Three motor leads, each 3.6 mm thick and 7 mm apart, rise through a window in an aluminium frame and must not chafe on its edges. The window is a round-ended slot of 28 × 13 mm. Its upper face is flat, but below it the frame is bored to 160 mm, so the wall is 7.9 mm thick in the middle and 9.1 mm at the slot's ends. Above, a gasket leaves only 2 mm free beside the slot's long side. The frame can reach 110 °C and vibrates; the piece is fitted by hand from above, 3,000 times a year.

Heat and hand fitting both point to silicone, which stays soft at 110 °C and folds through the window. It is pressed in a shut mould, and the small lip strips out of the mould by stretching.

The sleeve follows the slot with a 1.5 mm wall, leaving an opening of 25 × 10 mm. The three leads span 2 × 7 + 3.6 = 17.6 mm, so they pass without being squeezed.

A flange on top, 1.4 mm wide and 1.2 mm thick, stays clear of the gasket. Underneath, a lip 0.7 mm wide springs out below the wall and keeps the piece from being drawn up with the leads. The distance between them is 9.2 mm, set by the slot's ends where the wall is thickest; a shorter grip would stop the lip from opening there. In the middle it hangs about 1.3 mm free, which does no harm.

The part in OpenSCAD (millimetres):

```openscad
// Phase grommet.

$fn = 96;

// width and thickness
grommet_wall = 1.5;
grommet_flange = [1.4, 1.2];
grommet_lip = [0.7, 0.8];
window = [28, 13];
window_grip = 9.2;

eps = 0.01;

module slot(length, width) {
    hull()
        for (side = [-1, 1])
            translate([side * (length - width) / 2, 0])
                circle(d = width);
}

// Lines a hole through a wall: a flange on z = 0, and a lip that springs out under the wall.
module grommet(length, width, grip) {
    bottom = -grip - grommet_lip[1];
    height = grommet_flange[1] - bottom;

    difference() {
        union() {
            translate([0, 0, bottom])
                linear_extrude(height)
                    slot(length, width);

            linear_extrude(grommet_flange[1])
                slot(length + 2 * grommet_flange[0], width + 2 * grommet_flange[0]);

            translate([0, 0, bottom])
                linear_extrude(grommet_lip[1])
                    slot(length + 2 * grommet_lip[0], width + 2 * grommet_lip[0]);
        }

        translate([0, 0, bottom - eps])
            linear_extrude(height + 2 * eps)
                slot(length - 2 * grommet_wall, width - 2 * grommet_wall);
    }
}

grommet(window[0], window[1], window_grip);
```
